- Two of these keep a battery pack in place sideways and upward in a mobile robot. The pack slides lengthwise beneath them when it is changed, so they stay fitted.
- Pack: 170 mm wide, 115 mm high, 7.8 kg. It stands on the same flat tray as the strap.
- Fixing: M5 threads in the plate under the tray, 103 mm to each side of the pack's centre line.
- Load: 150 N sideways or upward on the pair, if the robot is knocked over. Other parts hold the pack lengthwise.
- Room: 125 mm to each side of the centre line, 150 mm above the tray.
- 400 a year, dry space.

The pack must slide, so the strap is a bridge with 1 mm of play at each side and on top, not a tensioned band. Its inside is 172 × 116 mm.

It is one strip of 2 mm mild steel, 40 mm wide, laser cut, bent four times and zinc plated. The feet are bent first. They turn outward to 112 mm from the centre line and take the M5 screws in 5.5 mm holes, clear of the pack's path.

Sideways, each strap takes 75 N at about 57 mm up. Even if one leg took it alone, it would bend with 75 × 57 = 4.3 N m. The section of 40 × 2²/6 = 26.7 mm³ then sees about 160 MPa, two thirds of the steel's yield.

The model, in CadQuery:

```python
"""Battery strap. Guides the pack, and stays in place when it is changed."""

import cadquery as cq

SIDES = (1, -1)  # left, right
CLEAR = {3: 3.4, 4: 4.5, 5: 5.5, 6: 6.6, 8: 9}  # clearance holes, ISO 273 medium
BATTERY_W = 170
BATTERY_H = 115
SHEET_T = 2
BATTERY_PLAY = 1
STRAP_W = 40
STRAP_FOOT = 24
STRAP_SCREW_Y = 103

STRAP_H = BATTERY_H + BATTERY_PLAY + SHEET_T
TRAY_SIDE = BATTERY_W / 2 + BATTERY_PLAY + STRAP_FOOT + SHEET_T

leg_inside = BATTERY_W / 2 + BATTERY_PLAY
leg_outside = leg_inside + SHEET_T
lower = [(TRAY_SIDE, 0), (leg_inside, 0), (leg_inside, STRAP_H - SHEET_T)]
upper = [(leg_outside, STRAP_H), (leg_outside, SHEET_T), (TRAY_SIDE, SHEET_T)]
outline = [
    *lower,
    *[(-y, z) for y, z in reversed(lower)],
    *[(-y, z) for y, z in reversed(upper)],
    *upper,
]

strap = cq.Workplane("YZ").polyline(outline).close().extrude(STRAP_W / 2, both=True)

# the bends: inner radius SHEET_T, outer radius one sheet more
strap = (
    strap.edges("|X")
    .edges(
        cq.selectors.BoxSelector(
            (-STRAP_W, -leg_outside - 1, SHEET_T / 2),
            (STRAP_W, leg_outside + 1, STRAP_H - SHEET_T / 2),
        )
    )
    .fillet(SHEET_T)
)
strap = (
    strap.edges("|X and (<Z or >Z)")
    .edges(
        cq.selectors.BoxSelector(
            (-STRAP_W, -leg_outside - 1, -1),
            (STRAP_W, leg_outside + 1, STRAP_H + 1),
        )
    )
    .fillet(2 * SHEET_T)
)

# screw holes in the feet
strap = (
    strap.copyWorkplane(cq.Workplane("XY", origin=(0, 0, SHEET_T)))
    .pushPoints([(0, side * STRAP_SCREW_Y) for side in SIDES])
    .hole(CLEAR[5])
)

result = strap
```
